This arm holds a skateboard's axle and swings to steer. The datum is the kingpin's axis at the base tower's top: z runs up the kingpin, x towards the axle.

- Axle: 7.94 mm steel, along y at x = 17.4, z = 36.2. Wheel washers, 11.5 mm across, bear at y = ±74.5.
- Pivot: an 11.3 mm spherical seat centred at x = 41.9, z = -2.4. Its mouth leans 36° from z towards -x.
- Bushings on the 9.525 mm kingpin press from below at z = 14.7 (25.8 mm across) and from above at z = 18.2 (23.4 mm).
- A 23.2 mm washer above them stays still while the arm swings 25° each way. A 9/16 in socket must reach the nut.
- The arm slides on ledges. Along the deck's normal, 15° from z towards -x, the nut reaches 37.5 mm; the sliding face must be 2 mm beyond.
- 1,112 N on one wheel, at y = 87.5.
- Light, weatherproof; 200,000 yearly.

One casting can join beam, ring and pivot. It is A356 aluminium, gravity die cast round the axle, which avoids drilling a 149 mm hole. It is then treated to T6 and powder coated. The die opens along the kingpin, so no sand core is needed.

The beam is 20 mm across. It covers the axle by 6 mm and puts the sliding face at 30.5 + 10 = 40.5 mm, 3 mm beyond the nut. Its ends have flat 12 mm lands for the washers.

The ring's web is 3.5 mm thick between the bushings. Its 13.5 mm hole leaves 2 mm round the kingpin for rocking. A 24 mm counterbore admits the upper bushing, the washer and the socket, and an undercut below the axle clears the washer's rim. Only 1.4 mm of metal remains over the axle there, too thin to cast, so that wall is milled back.

The stem ends in an 11.2 mm ball, and flares into a web under the beam and a belly under the ring.

The model, in FreeCAD:

```python
"""Hanger."""

import FreeCAD as App
import Part
from FreeCAD import Vector
from math import cos, degrees, radians, sin, sqrt, tan

DRAFT = 3
EDGE_R = 1.5
SMALL_R = 0.8
TOWER_X = -18.6
TOWER_Z = 24.5
KINGPIN_LEAN = 15
SOCKET_X = 19.5
SOCKET_Z = 16
PIVOT_LEAN = 21
WASHER_T = 1.5
BARREL_TOP_D = 25.8
BARREL_H = 13.2
CONE_H = 10.8
AXLE_X = 7.6
AXLE_Z = 55
AXLE_D = 5 / 16 * 25.4
HANGER_W, END_DRAFT, END_TAPER, LAND_D, WEB_END, WING = 149, 4, 7, 12, 60, [(8, 28), (12.5, 66)]
BEAM_D, END_D, CHEEK_R, ROOT_R = 20, 19.5, 7, 2
YOKE_R, YOKE_UNDER, YOKE_DRAFT, NOSE_ARC = 17.3, 12.7, 2, 130
SCOOP = [(-19, 25.2), (-9.7, 22.7), (7.7, 37.5)]
THROAT_X, THROAT_R, THROAT_ARC = 10.5, 25, 70
STEM_D = 11.5
STEM_TAPER = 4
WEB_T, WEB_HOLE, SEAT_PLAY, FLOOR_Z, BALL_D, BALL_DEPTH = 3.5, 13.5, 0.1, 19.2, 11.2, 5
RECESS = [((-1.4, 0, FLOOR_Z), (11.7, 15)), ((-2, 0, 48), (13.3, 24))]
COUNTERBORE_D = 24  # the upper bushing's seat, and a straight way for bushing, washer and a 9/16 in socket
UNDERCUT_D, UNDERCUT_X, UNDERCUT_Y, UNDERCUT_H = 20, 3.4, 6, 12  # room for the washer's rim, below the axle
RAILS = [(21, 10, 50, 0), (20, 11, 100, 0), (19, 11, 118, 0), (18, 2, 120, 0), (31, 3, 70, 0),
         (29, -5, 70, 0), (27, -14, 55, 0), (23, -28, 18, 60), (19, -46, 10, 115), (18, -50, 3, 30)]
RAIL_TOP = 43
TOWER = App.Placement(Vector(TOWER_X, 0, TOWER_Z), App.Rotation(Vector(0, 1, 0), KINGPIN_LEAN))
SOCKET = App.Placement(Vector(SOCKET_X, 0, SOCKET_Z), App.Rotation(Vector(0, 1, 0), -PIVOT_LEAN))
AXLE = Vector(AXLE_X, 0, AXLE_Z)
STEM = TOWER.inverse() * SOCKET
BEAM = TOWER.inverse() * AXLE
LOWER_SEAT = WASHER_T + BARREL_H
UPPER_SEAT = LOWER_SEAT + WEB_T
NUT_SEAT = UPPER_SEAT + CONE_H + WASHER_T


def slope(angle):
    return tan(radians(angle))


def line(start, end):
    return Part.LineSegment(start, end).toShape()


def arc(start, middle, end):
    return Part.Arc(start, middle, end).toShape()


def bezier(poles):
    curve = Part.BezierCurve()
    curve.setPoles(poles)
    return curve.toShape()


def midpoint(edge):
    return edge.valueAt(edge.getParameterByLength(edge.Length / 2))


def rings(body, radius):
    """The circular edges of a given radius."""
    return [e for e in body.Edges
            if isinstance(e.Curve, Part.Circle) and abs(e.Curve.Radius - radius) < 1e-6]


def creases(body):
    """The edges at which two faces meet at an angle."""
    edges = []
    for edge in body.Edges:
        if edge.Degenerated:
            continue
        middle = midpoint(edge)
        normals = [face.normalAt(*face.Surface.parameter(middle))
                   for face in body.ancestorsOfType(edge, Part.Face)]
        if degrees(normals[0].getAngle(normals[-1])) > 5:
            edges.append(edge)
    return edges


def web_creases(body):
    """The creases above the web, without those at the beam's ends."""
    return [e for e in creases(body)
            if midpoint(e).z > UPPER_SEAT and abs(midpoint(e).y) < WEB_END]


def hanger_flare():
    """The round pivot stem, flaring into the web under the beam and the belly under the yoke."""
    rails = RAILS + [(knee, x, -y, -swell) for knee, x, y, swell in reversed(RAILS)]
    step = 360 / len(rails)

    def stem(k, height):  # a pole of the spline that is the stem's circle at that height
        r = 3 * (STEM_D / 2 + height * slope(STEM_TAPER)) / (2 + cos(radians(step)))
        angle = radians(step * (k + 0.5))
        return Vector(r * cos(angle), r * sin(angle), height)

    def section(f):
        poles = [stem(k, -BALL_DEPTH) * (1 - f) ** 3 + stem(k, knee) * (3 * f * (1 - f))
                 + Vector(x, y + swell * (1 - f), RAIL_TOP) * f ** 3
                 for k, (knee, x, y, swell) in enumerate(rails)]
        knots = [float(i) for i in range(len(poles) + 1)]
        curve = Part.BSplineCurve()
        curve.buildFromPolesMultsKnots([STEM * p for p in poles], [1] * len(knots), knots, True, 3)
        return Part.Wire([curve.toShape()])

    flare = Part.makeLoft([section(i / 24) for i in range(25)], True, False, False, 8)
    top = max(flare.Faces, key=lambda face: face.CenterOfMass.z)
    return flare.fuse(top.extrude(Vector(0, 0, RAIL_TOP)))


def hanger_yoke():
    """The flare, trimmed to a round nose with two wings, a scooped top and a flat underside."""
    low, high, far = -15, 45, 60
    nose = radians(180 - NOSE_ARC / 2)
    outlines = []
    for z in low, high:
        grow = (z - YOKE_UNDER) * slope(YOKE_DRAFT)
        (waist_x, waist_y), (tip_x, tip_y) = ((x - grow, y) for x, y in WING)
        r = YOKE_R + grow
        nose_x, nose_y = r * cos(nose), r * sin(nose)
        cheek_x, cheek_y = nose_x + YOKE_R * sin(nose), nose_y - YOKE_R * cos(nose)
        left = [Vector(nose_x, nose_y, z), Vector(cheek_x, cheek_y, z),
                Vector(waist_x, waist_y, z), Vector(tip_x, tip_y, z)]
        right = [Vector(p.x, -p.y, z) for p in reversed(left)]
        outlines.append(Part.Wire([
            arc(right[-1], Vector(-r, 0, z), left[0]),
            bezier(left),
            line(left[-1], Vector(far, tip_y, z)),
            line(Vector(far, tip_y, z), Vector(far, -tip_y, z)),
            line(Vector(far, -tip_y, z), right[0]),
            bezier(right),
        ]))
    yoke = Part.makeLoft(outlines, True)

    def point(x, z):
        return Vector(x, -HANGER_W / 2, z)

    throat_mid, throat_end = (
        point(THROAT_X + THROAT_R * sin(radians(a)), YOKE_UNDER - THROAT_R * (1 - cos(radians(a))))
        for a in (THROAT_ARC / 2, THROAT_ARC)
    )
    scoop_back, scoop_mid, scoop_front = (point(x, z) for x, z in SCOOP)
    under_back, under_front = point(SCOOP[0][0], YOKE_UNDER), point(THROAT_X, YOKE_UNDER)
    foot_back, foot_front = point(throat_end.x, low - 1), point(far + 1, low - 1)
    top_front = point(far + 1, SCOOP[2][1])
    outline = Part.Wire([
        arc(scoop_front, scoop_mid, scoop_back),
        line(scoop_back, under_back),
        line(under_back, under_front),
        arc(under_front, throat_mid, throat_end),
        line(throat_end, foot_back),
        line(foot_back, foot_front),
        line(foot_front, top_front),
        line(top_front, scoop_front),
    ])
    side = Part.Face(outline).extrude(Vector(0, HANGER_W, 0))
    yoke = yoke.common(side).common(hanger_flare())
    rims = [e for e in creases(yoke)
            if 0 < midpoint(e).z < NUT_SEAT and abs(midpoint(e).y) < WING[-1][1] - 1]
    return yoke.makeFillet(EDGE_R, rims)


def hanger_beam():
    """A round bar that tapers at its ends."""
    end = HANGER_W / 2
    r = BEAM_D / 2

    # a drafted cheek runs down to the web, and fades out in the tapers
    def point(x, z):
        return Vector(x, -(end + 1), z)

    bend = CHEEK_R * (1 - 1 / sqrt(2))
    outline = Part.Wire([
        arc(point(r, 0), point(-r / sqrt(2), r / sqrt(2)), point(0, -r)),
        line(point(0, -r), point(r - CHEEK_R, -r)),
        arc(point(r - CHEEK_R, -r), point(r - bend, bend - r), point(r, CHEEK_R - r)),
        line(point(r, CHEEK_R - r), point(r, 0)),
    ])
    bar = Part.Face(outline).extrude(Vector(0, 2 * (end + 1), 0))
    bar.Placement = App.Placement(BEAM, App.Rotation(Vector(0, 1, 0), -YOKE_DRAFT))

    # each end is crowned round a flat land for the axle washer
    rim = end - (END_D - LAND_D) / 2 * slope(END_DRAFT)
    half = [(0, end), (LAND_D / 2, end), (END_D / 2, rim)]
    profile = [*half, (END_D / 2 + rim * slope(END_TAPER), 0), *((x, -y) for x, y in reversed(half)), half[0]]
    tapers = Part.Face(Part.makePolygon([BEAM + Vector(x, y, 0) for x, y in profile]))
    tapers = tapers.revolve(BEAM, Vector(0, 1, 0), 360)
    tapers = tapers.makeFillet(EDGE_R, rings(tapers, END_D / 2))
    return bar.common(tapers)


def hanger_casting():
    hanger = hanger_yoke().fuse(hanger_beam())
    hanger = hanger.makeFillet(ROOT_R, web_creases(hanger))

    ovals = []
    for centre, (radius_x, radius_y) in RECESS:
        centre = Vector(*centre)
        oval = Part.Ellipse(centre + Vector(0, radius_y, 0), centre - Vector(radius_x, 0, 0), centre)
        ovals.append(Part.Wire([oval.toShape()]))
    recess = Part.makeLoft(ovals, True)
    floor = min(recess.Faces, key=lambda face: face.CenterOfMass.z)
    recess = recess.makeFillet(SMALL_R, floor.Edges)
    hanger = hanger.cut(recess)
    hanger = hanger.makeFillet(SMALL_R, web_creases(hanger))

    # pivot ball
    ball = Part.makeSphere(BALL_D / 2)
    ball.Placement = STEM * App.Placement(Vector(0, 0, -BALL_DEPTH), App.Rotation())

    # the lower bushing's seat, and the hole that rocks round the kingpin
    seat, draft = BARREL_TOP_D / 2 + SEAT_PLAY, WEB_T * slope(DRAFT)
    profile = [(0, LOWER_SEAT - WEB_T), (seat + draft, LOWER_SEAT - WEB_T), (seat, LOWER_SEAT),
               (WEB_HOLE / 2 + draft, LOWER_SEAT), (WEB_HOLE / 2 - draft, UPPER_SEAT + WEB_T),
               (0, UPPER_SEAT + WEB_T), (0, LOWER_SEAT - WEB_T)]
    bushing = Part.Face(Part.makePolygon([Vector(x, 0, z) for x, z in profile]))
    bushing = bushing.revolve(Vector(0, 0, 0), Vector(0, 0, 1), 360)
    bushing = bushing.makeFillet(SMALL_R, rings(bushing, seat))

    # cast round the axle
    axle = Part.makeCylinder(AXLE_D / 2, HANGER_W + 2, BEAM - Vector(0, HANGER_W / 2 + 1, 0), Vector(0, 1, 0))
    return hanger.fuse(ball).cut(bushing).cut(axle)


# A die does not fill so thin a skin over the axle: the recess's front is cast thick and milled back
counterbore = Part.makeCylinder(COUNTERBORE_D / 2, AXLE_Z, Vector(0, 0, UPPER_SEAT))
counterbore.rotate(Vector(0, 0, 0), Vector(0, 0, 1), 180)  # the seam goes to the back, away from the milled front
back, front = UNDERCUT_X - UNDERCUT_D / 2, UNDERCUT_X + UNDERCUT_D / 2
slot_end = UNDERCUT_Y + UNDERCUT_D / 2
slot = Part.Wire([
    line(Vector(front, -UNDERCUT_Y, FLOOR_Z), Vector(front, UNDERCUT_Y, FLOOR_Z)),
    arc(Vector(front, UNDERCUT_Y, FLOOR_Z), Vector(UNDERCUT_X, slot_end, FLOOR_Z),
        Vector(back, UNDERCUT_Y, FLOOR_Z)),
    line(Vector(back, UNDERCUT_Y, FLOOR_Z), Vector(back, -UNDERCUT_Y, FLOOR_Z)),
    arc(Vector(back, -UNDERCUT_Y, FLOOR_Z), Vector(UNDERCUT_X, -slot_end, FLOOR_Z),
        Vector(front, -UNDERCUT_Y, FLOOR_Z)),
])
undercut = Part.Face(slot).extrude(Vector(0, 0, UNDERCUT_H))

result = hanger_casting().cut(counterbore).cut(undercut).removeSplitter()
Part.show(result)
```
